We need the cover that closes a small waterproof servo from below. Heights are from the floor it stands on.

It meets the case at 6.4 mm, on a 40 x 20 mm footprint that has grown 0.17 a side by draft. The case has a gasket groove there, 1.0 wide and 1.46 deep, starting 0.5 inside the nominal 40 x 20, passing inside the two screws at the lead's end and running round the motor in a half circle. The gasket must end up 0.96 high. Four 2 mm screws on 35.6 x 15.6 come from below; their heads are 3.2 across and 1.5 high, and the servo stands on them.

Inside, the board's underside is at 4.4 with parts hanging from it, and the motor's rear boss ends at 3.9, 9.7 from the centre, away from the lead. Neither may drop if its fixing lets go. The board is 16.4 wide, reaches from 16 on the motor's side of the centre to 17 on the lead's, and is soldered to the motor, whose boss stands in a 5.2 hole in it. The lead's grommet sits in the output end wall: its neck is 6.2 wide and starts at 2.3 when free, and wants 0.2 of squeeze all round. A land on top of the neck, 0.5 high and as wide as the groove, presses the gasket across the lead's opening. Immersion is to 1 m. Yearly need: 200,000.

A tongue 0.5 high enters the groove and leaves the gasket its 0.96 mm. It is 0.8 thick, so it has 0.1 of play on each side. Because the groove bends round the motor, the tongue and the room inside it follow the same half circle.

The part is moulded in PA6-GF30 with a 1.2 mm floor. Water at 1 m presses with only 10 kPa, about 8 N over the whole footprint. The floor's top is at 2.1, which leaves 2.3 mm for the parts under the board.

Four rests end 0.2 under the board's edges, at 4.2, and one ends 0.4 under the motor's boss. They don't push on board or motor when the screws are tightened, and they catch either if it comes loose. Two of the four stand 10.5 from the centre on the lead's side, and two stand 5 from it on the motor's side. With the first two alone, the motor's end of a loose board can drop by up to 2.3 mm, until it or its parts meet the floor, because the motor's rest fits through the board's hole. The board's middle lies between the two pairs, so it settles on all four, 0.2 lower. The rests reach 0.9 in under its edges. The board's designer is asked to keep parts off its underside there, 1.2 in from the edge and 2 along it at each rest.

The grommet's notch is 5.8 wide, starts at 2.5 and is open at the joint, so the cover slides up over the grommet. Its lower corners are rounded by 1 mm. It also cuts through the tongue, whose place the grommet's land takes there. The corners of the cover are cut back to 1.5 for the screw heads, and its lower edge is bevelled all round.

CAD program (CadQuery, mm):

```python
"""Bottom cover."""

import math
import cadquery as cq

CASE_L, CASE_W, CORNER_R = 40, 20, 1.3  # at the upper seam
DRAFT, INSIDE_R = 0.55, 0.35
BOTTOM_Z = 0.9
LOWER_SEAM_Z = 6.4
UPPER_SEAM_Z = 23.9
BEVEL_IN, BEVEL_H = 1.1, 2.6
SCREW_X = 35.6
SCREW_Y = 15.6
HEAD_H = 1.5
HEAD_NOTCH_R = 1.8
SCREW_CLEAR_D = 2.15
LOWER_CORNER, POST_R = 6.1, 2.6
GROOVE_W = 1
LOWER_RIM = 0.5
TONGUE_H, SPIGOT_PLAY, LEAD_IN = 0.5, 0.1, 0.3
COVER_ROOM_INSET = LOWER_RIM + GROOVE_W - SPIGOT_PLAY
MOTOR_PINION, WHEEL_1 = (11, 0.3, 0.4, 0.02), (49, 0.3, -0.4, 0.04)
OUTPUT_X, OUTPUT_CENTRES = 10, 10.7  # the output shaft's place, and its distance from the gear pin between it and the motor
CENTRE_X = OUTPUT_X - OUTPUT_CENTRES
MOTOR_X = CENTRE_X - (MOTOR_PINION[0] + WHEEL_1[0]) * WHEEL_1[1] / 2
CEILING_Z = 22.4
MOTOR_L = 17
MOTOR_BOSS_H = 1.5
BOARD_T = 0.8
INSULATOR_T = 0.2
BOARD_Z = CEILING_Z - MOTOR_L - INSULATOR_T
FLOOR_T, REST_X, REST_Y, REST_T, REST_GAP, MOTOR_REST_L = 1.2, (10.5, -5), 7.3, 1, 0.2, 4
NOTCH_W = 5.8
NOTCH_Z = 2.5
SLOPE = math.tan(math.radians(DRAFT))


def swell(z):
    """How far the case's side walls stand outside the nominal footprint at height z, from this joint to the upper seam."""
    return (UPPER_SEAM_Z - z) * SLOPE


def case_outline(z, grow):
    return (
        cq.Workplane("XY", origin=(0, 0, z))
        .sketch()
        .rect(CASE_L + 2 * grow, CASE_W + 2 * grow)
        .vertices()
        .fillet(CORNER_R + grow)
        .finalize()
    )


def lower_outline(z, inset):
    """The footprint with its corners cut clear of the screw posts, moved in by inset.

    It runs round the motor in a half circle.
    """
    x, y = CASE_L / 2 - inset, CASE_W / 2 - inset
    corner = LOWER_CORNER - inset * (2 - math.sqrt(2))
    t = (POST_R - inset) * math.tan(math.pi / 8)  # from a corner to the ends of its rounding
    d = t / math.sqrt(2)
    return (
        cq.Workplane("XY", origin=(0, 0, z))
        .moveTo(MOTOR_X, -y)
        .lineTo(x - corner - t, -y)
        .tangentArcPoint((x - corner + d, -y + d), relative=False)
        .lineTo(x - d, -y + corner - d)
        .tangentArcPoint((x, -y + corner + t), relative=False)
        .lineTo(x, y - corner - t)
        .tangentArcPoint((x - d, y - corner + d), relative=False)
        .lineTo(x - corner + d, y - d)
        .tangentArcPoint((x - corner - t, y), relative=False)
        .lineTo(MOTOR_X, y)
        .threePointArc((MOTOR_X - y, 0), (MOTOR_X, -y))
        .close()
    )


def notch_cutter():
    """The grommet's notch in the cover's end wall"""
    top = LOWER_SEAM_Z + TONGUE_H
    lean = (top - NOTCH_Z) * SLOPE
    return (
        cq.Workplane("YZ", origin=(CASE_L / 2, 0, 0))
        .polyline([
            (-NOTCH_W / 2, NOTCH_Z),
            (NOTCH_W / 2, NOTCH_Z),
            (NOTCH_W / 2 + lean, top),
            (-NOTCH_W / 2 - lean, top),
        ])
        .close()
        .extrude(2, both=True)
        .edges("|X")
        .edges("<Z")
        .fillet(1)
    )


floor, tongue_top, bevel_top = BOTTOM_Z + FLOOR_T, LOWER_SEAM_Z + TONGUE_H, BOTTOM_Z + BEVEL_H
cover = case_outline(LOWER_SEAM_Z, swell(LOWER_SEAM_Z)).extrude(bevel_top - LOWER_SEAM_Z, taper=DRAFT)
tongue = (
    lower_outline(LOWER_SEAM_Z, LOWER_RIM + SPIGOT_PLAY)
    .extrude(TONGUE_H)
    .faces(">Z")
    .edges()
    .chamfer(LEAD_IN / 2)
)
cover = cover.union(tongue)

# Bevel all round, and corner notches for the screw heads
bevel_grow = swell(LOWER_SEAM_Z) - (LOWER_SEAM_Z - bevel_top) * SLOPE
bevel = case_outline(bevel_top, bevel_grow).extrude(
    -BEVEL_H, taper=math.degrees(math.atan(BEVEL_IN / BEVEL_H))
)
head_notches = (
    cq.Workplane("XY", origin=(0, 0, BOTTOM_Z))
    .rarray(SCREW_X + 2 * HEAD_NOTCH_R, SCREW_Y + 2 * HEAD_NOTCH_R, 2, 2)
    .rect(4 * HEAD_NOTCH_R, 4 * HEAD_NOTCH_R)
    .extrude(HEAD_H - BOTTOM_Z)
    .edges("|Z")
    .fillet(HEAD_NOTCH_R)
)
r, height = SCREW_CLEAR_D / 2, LOWER_SEAM_Z - HEAD_H
screw_hole = cq.Solid.makeCone(r, r + height * SLOPE, height)
screw_holes = (
    cq.Workplane("XY", origin=(0, 0, HEAD_H))
    .rarray(SCREW_X, SCREW_Y, 2, 2)
    .eachpoint(lambda loc: screw_hole.moved(loc), True)
)
cover = cover.union(bevel).cut(head_notches).cut(screw_holes)

# Room, four rests for the board and one for the motor, and the grommet's notch
room = (
    lower_outline(tongue_top, COVER_ROOM_INSET)
    .extrude(floor - tongue_top, taper=DRAFT)
    .faces("<Z")
    .edges()
    .fillet(INSIDE_R)
)
rest_l = CASE_W / 2 - FLOOR_T - REST_Y
board_rests = (
    cq.Workplane("XY", origin=(0, 0, floor))
    .pushPoints([(x, side * (REST_Y + rest_l / 2)) for x in REST_X for side in (-1, 1)])
    .rect(REST_T, rest_l)
    .extrude(BOARD_Z - BOARD_T - REST_GAP - floor)
)
motor_rest = cq.Workplane("XY", origin=(MOTOR_X, 0, floor)).box(
    REST_T,
    MOTOR_REST_L,
    CEILING_Z - MOTOR_L - MOTOR_BOSS_H - 2 * REST_GAP - floor,
    centered=(True, True, False),
)
cover = cover.cut(room).union(board_rests).union(motor_rest).cut(notch_cutter())

result = cover
```
